Frame of a backdraft damper at the outlet of a fan duct. Datum: the pivot rod's axis where it crosses the duct's axis. Angles are seen from the outlet, with the rod along 90 and 270°.

- Duct: 73.5 mm bore radius, ending 28 mm toward the outlet. Its seam forms a flat 72.9 mm from the axis, between about 7 and 17°.
- Screws: four thread-forming 3.5 x 8 mm, through the duct at 0, 90, 180 and 270°, 20 mm toward the outlet.
- Rod: 2 mm wire, to be headed and crimped outside its supports.
- Two half-disc leaves: 69 mm radius, cut off 65 mm from the rod, lying 3 mm to the room side of it. They need a face to shut on and a stop at 80°; their lugs reach 66.1 mm along the rod.
- A wiring cap ends 7 mm to the room side.
- Damp, greasy air.
- 60,000 yearly.

Seat, hinge supports, stops and screw bosses fit in one moulding. PP doesn't rust and takes thread-forming screws. The walls are 1.5 mm with 1° of draft, and a slide at each post forms the cross holes.

The ring is 146.6 mm across, 0.2 mm clear of the bore all round at its widest. A flat 72.4 mm from the axis passes the seam.

An inward lip 3.3 mm to the room side of the rod is the leaves' seat. Its two windows lie within a 66 mm radius and are cut off 63 mm out, so the leaves overlap every outer edge. A 6 mm bar covers the joint between them.

Four posts, 8 mm wide, stand inside the ring. Near the outlet each is solid, with a 2.7 mm pilot hole for its screw. Further in they are hollow from outside, which keeps the walls even and gives the rod's head and crimp a pocket. The sides of the rod's two posts stop the open leaves.

The part in CadQuery (millimetres):

```python
"""Damper seat. Moulded ring with two windows that the leaves shut."""

from math import radians, sqrt, tan
import cadquery as cq

REAR_ANGLES, REAR_DEPTH = (0, 90, 180, 270), 135
PIVOT_DEPTH = 115
SEAT = 3.3
SEAT_T, SEAT_R, SEAT_END, SEAT_DRAFT, SEAT_BEND = 1.5, 73.3, 26, 1, 0.8
SEAT_BORE, SEAT_WINDOW, SEAT_BAR = 66, 126, 6
SEAT_FLAT, SEAT_FLAT_AT = 72.4, 170
SEAT_SCREW, SEAT_PILOT = REAR_DEPTH - PIVOT_DEPTH, 2.7
POST_R, POST_W = 66.5, 8  # at the rod's depth
ROD_HOLE = 2.2


def radial(r, angle, z, d):
    """A pin of diameter d through a place on a round wall, pointing outward."""
    pin = cq.Workplane("YZ", origin=(r, 0, z)).circle(d / 2).extrude(POST_W, both=True)
    return pin.rotate((0, 0, 0), (0, 0, 1), angle)


def seat_section(inset, z):
    """The round outline with its flat, the flat facing +x."""
    r, flat = SEAT_R - inset, SEAT_FLAT - inset
    half = sqrt(r**2 - flat**2)
    return (
        cq.Workplane("XY", origin=(0, 0, z))
        .moveTo(flat, half)
        .threePointArc((-r, 0), (flat, -half))
        .close()
        .val()
    )


def seat_form(inset):
    """The solid within the seat's outer face (inset 0) or inner face (inset SEAT_T). A flat clears the duct's lap.
    Four posts, hollow from outside, take the rear screws; two of them carry the rod and stop the leaves."""
    floor, top = inset - SEAT - SEAT_T, SEAT_SCREW + (POST_W / 2 if inset else -POST_W / 2)
    grow = inset - SEAT_T - floor * tan(radians(SEAT_DRAFT))
    draft = (SEAT_END - floor) * tan(radians(SEAT_DRAFT))

    body = cq.Workplane(
        obj=cq.Solid.makeLoft([seat_section(inset, SEAT_END), seat_section(inset + draft, floor)])
    ).rotate((0, 0, 0), (0, 0, 1), 180 - SEAT_FLAT_AT)
    posts = (
        cq.Workplane("XY", origin=(0, 0, floor))
        .polarArray(POST_R - grow + POST_W, 0, 360, len(REAR_ANGLES))
        .rect(2 * POST_W, POST_W + 2 * grow)
        .extrude(top - floor, taper=SEAT_DRAFT)
    )

    def bent(edge):
        """The edges round the floor, and those where the posts open through the wall."""
        c = edge.Center()
        across, out = sorted((abs(c.x), abs(c.y)))
        mouth = across < POST_W and out > SEAT_FLAT - inset - 1 and c.z < top + 0.1
        return c.z < floor + 0.01 or mouth

    return body.cut(posts).edges().filter(bent).fillet(SEAT_BEND)


def seat_windows():
    return (
        cq.Workplane("XY", origin=(0, 0, -SEAT - SEAT_T))
        .circle(SEAT_BORE)
        .extrude(SEAT_T)
        .intersect(cq.Workplane("XY").box(SEAT_WINDOW, SEAT_WINDOW, 2 * SEAT_R))
        .cut(cq.Workplane("XY").box(SEAT_BAR, 2 * SEAT_R, 2 * SEAT_R))
        .edges("|Z")
        .fillet(3)
    )


SEAT_HOLES = [*((a, SEAT_SCREW, SEAT_PILOT) for a in REAR_ANGLES), *((a, 0, ROD_HOLE) for a in (90, 270))]

seat = seat_form(0).cut(seat_form(SEAT_T)).cut(seat_windows())
for angle, z, d in SEAT_HOLES:
    seat = seat.cut(radial(POST_R, angle, z, d))

result = seat
```
